This beam carries a drone's two rotors on one side. Datum: middle of its pivot axis; x outboard, y fore-aft, z up.

- Arm tines, 11.5 mm wide over their bushes, at y = ±32.5, on 4 mm pins. Rod eyes, 6 mm wide, at y = ±35.5, z = -40, on 4 mm pins with heads 6 × 1 mm, sunk flush outside.
- Rotor axes at (52, ±210). Motor pods end 52 mm inward of them, 30.9 × 18.8 mm in section, each with two 3 mm dowels.
- A 12 mm tube 126 mm long stiffens each leg. It starts in the pod, 23.3 mm from the rotor axis at z = -2, and falls inward at 9.5°. The pod's dowels lie 10 mm either side of its axis, and a servo's lead, 1 mm thick, passes 8.2 mm under it and 2.6 mm to one side: outboard in the +y leg, inboard in the -y leg.
- A controller drawer, 100.6 × 9.0 mm, enters from inboard with its underside at z = -29.3. An M3 screw from below holds it at (18, 0).
- Landing feet, 15 mm across, at (20, ±59, -37).

Loads: 17.5 N up or 46 N down per rotor, 60 N per foot. We need 240 a year.

Swept legs, lugs, tube sleeves and a drawer bay in one hollow body would need a costly mould. At 240 a year I sinter it in PA12 and paint it.

The shell is 2 mm thick. The middle is 32 mm wide and 19.5 mm high; from there the legs sweep out by 14.7° and rise to the pods. Each tube is held beside the pod and at its inner end in short sleeves on ribs, so it takes the bending without a solid leg around it.

Four upper lugs leave 12.4 mm for each tine, 0.45 mm of play a side; the lower ones leave 7 mm for the rod eyes. Their bores are reamed in line after printing, and recesses sink the pins' heads.

The drawer's opening is 101 × 9.3 mm. It weakens the inboard wall, so ribs frame its ends. Slots in the floor let cooling air in.

The part in CadQuery (millimetres):

```python
"""Boom."""

import math
import cadquery as cq

ROD_DROP = 40
ROTOR_OUT, ROTOR_Y, MOTOR_DROP = 52, 210, 12  # the motor's seat, from the boom's pivot
WALL = 2
PIN_D = 4
PIN_HEAD = (6, 1)
BOOM_X, BOOM_W, BOOM_TOP, BOOM_LOW, BEND_Y, LEG_RISE, LEG_TOP = 12, 32, -15.5, -35, 58, 9.5, 10.3
POD_SEAM = 52
SPAR_D, SPAR_WALL, SPAR_UNDER, SPAR_END, SPAR_LENGTH = 12, 1, 8.3, 25, 126
PEG_X, PEG_AT, SEAM_AT = 10, 21.5, 27.5  # the pod's two dowels, and its seam at the leg's top face, along the spar; on the spar's axis the seam lies at 29.1
LUG_FACE, LUG_LOW = 47.5, -44.5
FOOT_AT = (20, 59, -37)
FOOT_D = 15
UPPER_LUGS, LOWER_LUGS = [(18, 26.3), (38.7, LUG_FACE)], [(22, 32), (39, LUG_FACE)]  # 0.45 and 0.5 clear of bushes and rod ends
BAY_Y = 46
CARRIER_Z = -29.3
CARRIER_SCREW = (18, 0)
WINDOW_Y = 50.5  # the drawer's plugs and their leads reach 49.7; its face lies flush beyond the recess
BAY_H = 9.3
SWEEP = math.degrees(math.atan2(ROTOR_OUT - BOOM_X, ROTOR_Y - BEND_Y))
SIGNS = (1, -1)


def signed_area(points):
    return sum(a[0] * b[1] - b[0] * a[1] for a, b in zip(points, [*points[1:], points[0]])) / 2


def both(points):
    """The corners of one half, and their mirror image across u = 0."""
    return [*points, *[(-u, v) for u, v in points[::-1]]]


def oblong(u0, u1, v0, v1):
    return [(u0, v0), (u1, v0), (u1, v1), (u0, v1)]


def level(axis, a, b, at=cq.Location()):
    """The workplane across an axis at the end of a to b from which extrusions run to the other; (u, v) are the two other coordinates in their order."""
    name, offset = {"X": ("YZ", min(a, b)), "Y": ("XZ", -max(a, b)), "Z": ("XY", min(a, b))}[axis]
    return cq.Workplane(cq.Plane(at * cq.Plane.named(name).location)).workplane(offset=offset)


def prism(axis, a, b, points, at=cq.Location()):
    """Extrudes corners along an axis from a to b."""
    return level(axis, a, b, at).polyline(points).close().extrude(abs(b - a))


def slot(axis, a, b, start, end, width, at=cq.Location()):
    du, dv = end[0] - start[0], end[1] - start[1]
    middle = ((start[0] + end[0]) / 2, (start[1] + end[1]) / 2)
    return (
        level(axis, a, b, at)
        .pushPoints([middle])
        .slot2D(math.hypot(du, dv) + width, width, math.degrees(math.atan2(dv, du)))
        .extrude(abs(b - a))
    )


def pegs(axis, a, b, points, d, at=cq.Location()):
    return level(axis, a, b, at).pushPoints(points).circle(d / 2).extrude(abs(b - a))


def lug(near, far, points):
    """A plate from y = near to far, through corners (x, z) or (x, z, radius)."""
    plate = prism("Y", near, far, [p[:2] for p in points])
    for x, z, radius in (p for p in points if len(p) > 2):
        plate = plate.edges(cq.NearestToPointSelector((x, (near + far) / 2, z))).fillet(radius)
    return plate


def inset(points, by):
    """A convex outline with every side moved inward."""
    turn, out = math.copysign(1, signed_area(points)), []
    for a, p, b in zip([points[-1], *points], points, [*points[1:], points[0]]):
        n, m = [cq.Vector(s[1] - e[1], e[0] - s[0]).normalized() * turn for s, e in ((a, p), (p, b))]
        q = cq.Vector(*p) + (n + m) * (by / (1 + n.dot(m)))
        out.append((q.x, q.y))
    return out


def section(points, place, blend=0):
    """A loft's section upright at place, its corners blended over that length of each side."""
    spots = [cq.Vector(u, 0, v) for u, v in points]
    if not blend:
        return cq.Wire.makePolygon(spots, close=True).moved(place)
    ways = [(b - a).normalized() for a, b in zip(spots, [*spots[1:], spots[0]])]
    edges = []
    for k, p in enumerate(spots):
        edges.append(cq.Edge.makeTangentArc(p - ways[k - 1] * blend, ways[k - 1], p + ways[k] * blend))
        edges.append(cq.Edge.makeLine(p + ways[k] * blend, spots[(k + 1) % len(spots)] - ways[k] * blend))
    return cq.Wire.assembleEdges(edges).moved(place)


def pair(x, y):
    return [(x, y), (-x, y)]


POD = cq.Location((ROTOR_OUT, ROTOR_Y, -MOTOR_DROP), (0, 0, 1), -SWEEP)
CROWN = cq.Location((0, 0, LEG_TOP + MOTOR_DROP), (1, 0, 0), LEG_RISE)  # the top face of leg and neck, seen from the pod
SPAR = CROWN * cq.Plane((0, -SPAR_END, -SPAR_UNDER), (1, 0, 0), (0, -1, 0)).location
SERVO_WAY = (2.6, -8.2)  # of its lead, under the spar
SEAM_SECTION = (30.9, 18.8)


def boom_section(width, top, low, place, wall=0):
    shape = both([(width / 2 - 3.5, top), (width / 2, top - 3.5), (width / 2, low + 4), (width / 2 - 4, low)])
    return section(inset(shape, wall), place, 1.1 * (not wall))


def leg_section(along, width, height, pod, wall=0):
    top = LEG_TOP + MOTOR_DROP - along * math.tan(math.radians(LEG_RISE))
    return boom_section(width, top, top - height, pod * cq.Location((0, -along, 0)), wall)


def boom_half(wall):
    middle = [boom_section(BOOM_W, BOOM_TOP, BOOM_LOW, cq.Location((BOOM_X, y, 0)), wall) for y in (0, BEND_Y - 7)]
    leg = [leg_section(along, width, height, POD, wall) for along, width, height in ((149, BOOM_W, 21.5), (67, BOOM_W, 21.5), (POD_SEAM + 3 * wall, *SEAM_SECTION))]
    return cq.Workplane(obj=cq.Solid.makeLoft(middle + leg, True))


def boom_room():
    """The hollow of half a boom, less the spar's sleeves, the lugs' roots and the frame of the bay."""
    room = boom_half(WALL)
    for start, length in ((SEAM_AT - 7.5, 20), (SPAR_LENGTH - 14, 16)):
        room = room.cut(pegs("Z", start, start + length, [(0, 0)], SPAR_D + 4, POD * SPAR))
        room = room.cut(prism("Z", start, start + length, oblong(-1, 1, -15, 15), POD * SPAR))
    return (
        room
        .cut(prism("Z", BOOM_LOW, CARRIER_Z, [(-5, 0), (30, 0), (30, 4), (1, 4), (1, LOWER_LUGS[0][0]), (30, LOWER_LUGS[0][0] + 12), (30, BAY_Y + 3), (4, BAY_Y + 3), (-2, BAY_Y + 18), (-5, BAY_Y + 18)]))
        .cut(prism("Z", CARRIER_Z + BAY_H, BOOM_TOP, oblong(-5, 1, 0, WINDOW_Y)))
        .cut(prism("X", -5, 30, [(BAY_Y - 18, BOOM_TOP), (BAY_Y - 8, BOOM_TOP - 4), (BAY_Y + 6, BOOM_TOP - 4), (BAY_Y + 16, BOOM_TOP)]))
        .cut(prism("Z", BOOM_LOW, BOOM_TOP, [(-5, WINDOW_Y), (2, WINDOW_Y), (2, WINDOW_Y + 6), (-1, WINDOW_Y + 17), (-5, WINDOW_Y + 17)]))
        .cut(pegs("Z", FOOT_AT[2], FOOT_AT[2] + 4.5, [FOOT_AT[:2]], FOOT_D + 1))
    )


def leg_marks(body, crown):
    """The recessed strip, the trough, the slanted marks and the wrapped grooves."""
    body = body.cut(prism("Z", -0.7, 2, oblong(-3.6, 3.6, -149, -75), crown))
    body = body.cut(prism("Z", -0.9, 2, both([(3, -72), (3, -29), (5.5, -19.5)]), crown))
    for s in SIGNS:
        body = body.cut(slot("Z", -0.7, 2, (s * 6.5, -67), (s * 11, -75), 1.8, crown))
        body = body.cut(slot("Z", -0.7, 2, (s * 6.5, -49), (s * 10.5, -43.5), 1.8, crown))
        body = body.cut(slot("X", s * 15, s * 18, (-68, -9.5), (-50, -9.5), 1.2, crown))
        for y in (-54, -57, -60):
            body = body.cut(prism("Y", y - 1.2, y, [(s * x, z) for x, z in ((9.5, 1), (9.5, -0.6), (11.7, -0.6), (14.9, -3.9), (14.9, -6.5), (18, -6.5), (18, 1))], crown))
            body = body.cut(prism("Y", y - 1.2, y, oblong(s * 14.7, s * 18, -20, -12.5), crown))
    return body


boom = boom_half(0)
for span in UPPER_LUGS:
    boom = boom.union(lug(*span, [(-4, BOOM_TOP - 4), (-4.8, 5.2, 4.5), (4.2, 5.2, 5), (16.5, BOOM_TOP), (16.5, BOOM_TOP - 1)]))
for span in LOWER_LUGS:
    boom = boom.union(lug(*span, [(-3.6, BOOM_LOW + 4), (-4.5, LUG_LOW, 4), (6, LUG_LOW, 4), (15, BOOM_LOW), (15, BOOM_LOW + 1)]))
boom = (
    boom
    .union(pegs("Z", FOOT_AT[2], FOOT_AT[2] + 6, [FOOT_AT[:2]], FOOT_D + 1))
    .cut(boom_room())
    .cut(pegs("Z", 0, SPAR_LENGTH, [(0, 0)], SPAR_D + 0.2, POD * SPAR))
    .cut(pegs("Z", 0, SPAR_LENGTH + 4, [(0, 0)], SPAR_D - 2 * SPAR_WALL, POD * SPAR))
    .cut(pegs("Z", PEG_AT, PEG_AT + 15, pair(PEG_X, 0), 3, POD * SPAR))
    .cut(pegs("Z", PEG_AT, PEG_AT + 21, pair(*SERVO_WAY), 2.2, POD * SPAR))
    .cut(prism("X", -6, -1, oblong(-1, WINDOW_Y, CARRIER_Z, CARRIER_Z + BAY_H)))
    .cut(pegs("Z", BOOM_LOW, BOOM_LOW + 7, [CARRIER_SCREW], 3.4))
)
for y in (8, 15):
    boom = boom.cut(slot("Z", BOOM_LOW - 1, BOOM_LOW + 3, (7, y), (16, y), 3.5))  # cooling slots
boom = (
    boom
    .cut(pegs("Y", 0, LUG_FACE, [(0, 0), (0, -ROD_DROP)], PIN_D))
    .cut(pegs("Y", LUG_FACE - PIN_HEAD[1], LUG_FACE, [(0, 0), (0, -ROD_DROP)], PIN_HEAD[0] + 0.4))  # the pins' heads lie flush
    .cut(prism("Y", LOWER_LUGS[0][1], LOWER_LUGS[1][0], [(-5, BOOM_LOW - 1), (-5, BOOM_LOW + 4), (2, BOOM_LOW), (2, BOOM_LOW - 1)]))
)
boom = leg_marks(boom, POD * CROWN)

result = boom.union(boom.mirror("XZ"))
```
